Every plug from the control cabinet enters a palletizing arm through this cover, which closes a box of 292 × 159 mm outside, with walls of 6, over a gasket and must stand tugged cables and dusty halls. In mm from the arm's centre line and the floor, seen from outside, the box has M4 threads at x −136, 0 and 136 on y 20 and 159, with the mouth centred on y 89.5; two connectors at (−97, 87) and (−36, 87) need 35 × 82 openings and M4 screws on 32 × 103, and threaded unions of 12 and 14 sit at (4, 50) and (4, 102). A circuit board hangs behind it on four 4.2 press-in standoffs, 66 × 50 round (78, 120), and a battery pack 77 × 32 passes through at (74, 52) under a hatch with M4 screws on 94 × 50; 300 plates are needed yearly. The connector at x −97 brings in the motors' 220 V, and its earthed housing must earth the cover too.

This is a flat sheet with many openings, so a laser cuts the outline and the large cut-outs from S235 with no tooling. The holes that need threads, fits or countersinks follow on the mill.

At 4 mm the sheet holds an M4 thread nearly six pitches long, enough for connectors and hatch without nuts. It also takes the full depth of a countersunk M4 head, so the six cover screws lie flush.

The battery's opening is 84 × 40 mm, which lets the pack through with 3.5 mm to spare at each end and 4 mm at each side. The standoff holes are reamed to 4.2 mm for the press fit. Between the two connector openings 26 mm of metal remains, which keeps the plate stiff when a plug is pulled. The edges are broken by tumbling, since hands reach through them, and the plate is painted, except in its threads and the standoff holes, which are plugged for it. The screws of the connector at x −97 go in dry, over toothed washers that bite through the housing's coat, and so earth the plate; a meter must show this before the power goes on.

The part in OpenSCAD (millimetres):

```openscad
// Connector plate.

$fn = 96;

THREAD = 4;
CLEARANCE = 4.5;
SUNK_HEAD = 2.24;  // ISO 10642: head over thread
J1_OUTLET_Z = 102;
BOX_HALF = 146;
BOX_Z = [10, 169];
PLATE_T = 4;
PLATE_SCREWS = [for (y = [-136, 0, 136], z = [20, 159]) [y, z]];
SOCKETS = [[-97, 87], [-36, 87]];
SOCKET_HOLES = [32, 103];
SOCKET_CUT = [35, 82];
AIR_INLET = [4, 50];
BULKHEAD_D = 12;
GREASE_OUTLET = [4, J1_OUTLET_Z];
GREASE_UNION_D = 14;
BULKHEAD_HOLE = BULKHEAD_D + 0.5;
BOARD_AT = [78, 120];
BOARD_HOLES = [66, 50];
STANDOFF_D = 4.2;
BATTERY_AT = [74, 52];
HATCH_CUT = [84, 40];
HATCH_SCREWS = [94, 50];

BOX_MID = (BOX_Z[0] + BOX_Z[1]) / 2;
BOX_H = BOX_Z[1] - BOX_Z[0];

function corners_of(size, centre = [0, 0]) =
    [for (c = [[-1, -1], [1, -1], [1, 1], [-1, 1]])
        [centre[0] + c[0] * size[0] / 2, centre[1] + c[1] * size[1] / 2]];

module rounded_rectangle(size, r) {
    offset(r = r)
        square([size[0] - 2 * r, size[1] - 2 * r], center = true);
}

module holes(d, spots) {
    for (s = spots)
        translate(s) circle(d = d);
}

// 90 degree countersink, with its mouth at z = 0
module screw_seat(d) {
    r = d / 2;
    rotate_extrude()
        polygon([[0, -r], [r, 0], [r, 1], [0, 1]]);
}

module plate_blank() {
    difference() {
        translate([0, BOX_MID])
            rounded_rectangle([2 * BOX_HALF, BOX_H], 6);
        for (at = SOCKETS)
            translate(at) rounded_rectangle(SOCKET_CUT, 2);
        translate(BATTERY_AT)
            rounded_rectangle(HATCH_CUT, 4);
        translate(AIR_INLET)
            circle(d = BULKHEAD_HOLE);
        translate(GREASE_OUTLET)
            circle(d = GREASE_UNION_D + 0.5);
    }
}

module connector_plate() {
    difference() {
        linear_extrude(PLATE_T)
            difference() {
                plate_blank();
                holes(CLEARANCE, PLATE_SCREWS);
                for (at = SOCKETS)
                    holes(THREAD, corners_of(SOCKET_HOLES, at));
                holes(THREAD, corners_of(HATCH_SCREWS, BATTERY_AT));
                holes(STANDOFF_D, corners_of(BOARD_HOLES, BOARD_AT));
            }
        for (s = PLATE_SCREWS)
            translate([s[0], s[1], PLATE_T])
                screw_seat(THREAD * SUNK_HEAD);
    }
}

connector_plate();
```
